- Carries a paint pump over an open pot, with its suction lance hanging down into the paint.
- Datum: the lance's axis at the pump's underside; x right, y back, z up.
- Pump: base 74 x 62, 25 high, held from above by four M4 x 20 screws on 56 x 40, whose heads seat 16 up. With its lance it weighs 0.45 kg.
- The lance has a collar 36 across that must come up with the pump.
- Post: 30 wide, front face at y 37, with an upright slot for M5 nuts at x 24, its middle.
- A paint trough stands left of the pot, against the same y 37. It ends at x -35, and its cover reaches up to z -49.5.
- The pot's lid lies at z -67 and draws off forward.
- A hand may lean on the pump with 50 N.
- Water-based paint, wiped off daily. Yearly need: 20.

With the only support behind and the lid to be drawn off in front, the bracket is an angle: a shelf under the pump and one leg down the post. The leg ends at z -65, 2 mm over the lid, and two M5 screws hold it at z -23 and -49. The sheet starts at x -34, 1 mm clear of the trough, so the pump overhangs it there by 3 mm.

A 38 mm hole lets the lance's collar through, so pump and lance lift out as one.

The sheet is 4 mm so that it can be tapped. An M4 x 20 screw seated 16 up reaches 4 mm into it, and no nuts hang over the paint. Strength follows easily: 50 N at the front edge, 66 mm from the leg's middle, gives 3300 N mm. At the bend 81 x 4 mm takes it, at 15 MPa. At the upper screw only the 30 mm before the post are sure to: less the 5.5 mm hole that is 24.5 x 4 mm, or 51 MPa, against some 160 at yield.

5052 folds at this thickness and stands the wet without a coat. Laser, one bend and four tapped holes finish it.

The model, in CadQuery:

```python
"""Pump bracket."""

import cadquery as cq

CELL = 30
CROSS_X = (430, 585, 725)
PORTAL_Y = 410
TROUGH_X = (408, 666)
TROUGH_BACK = PORTAL_Y - CELL
POT_W = 70
POT_Y = 343
POT_TOP = 104
POT_X = TROUGH_X[1] + POT_W / 2
PUMP_W = 74
PUMP_D = 62
PUMP_Z = 171
PUMP_HOLES = (56, 40)
PUMP_SCREWS_Z = (122, 148)
PUMP_BRACKET_T = 4
CLEAR = {1.6: 1.8, 2.5: 2.9, 3: 3.4, 4: 4.5, 5: 5.5, 6: 6.6, 8: 9}

back, t = TROUGH_BACK - POT_Y, PUMP_BRACKET_T
start, end = 1 - POT_W / 2, PUMP_W / 2 + 10
bottom = POT_TOP + 2 - PUMP_Z

# a folded sheet, bent at an inside radius of one thickness
bracket = (
    cq.Workplane("YZ", origin=(start, 0, 0))
    .moveTo(-PUMP_D / 2, 0)
    .lineTo(back - 2 * t, 0)
    .tangentArcPoint((back, -2 * t), relative=False)
    .lineTo(back, bottom)
    .lineTo(back - t, bottom)
    .lineTo(back - t, -2 * t)
    .tangentArcPoint((back - 2 * t, -t), relative=False)
    .lineTo(-PUMP_D / 2, -t)
    .close()
    .extrude(end - start)
)

bracket = (
    bracket.copyWorkplane(cq.Workplane("XY"))
    .pushPoints([(0, 0)])
    .hole(38, t)
)
bracket = (
    bracket.copyWorkplane(cq.Workplane("XY"))
    .rarray(*PUMP_HOLES, 2, 2)
    .hole(4, t)
)
bracket = (
    bracket.copyWorkplane(cq.Workplane("XZ", origin=(CROSS_X[2] - POT_X, back - t, -PUMP_Z)))
    .pushPoints([(0, z) for z in PUMP_SCREWS_Z])
    .hole(CLEAR[5], t)
)

result = bracket
```
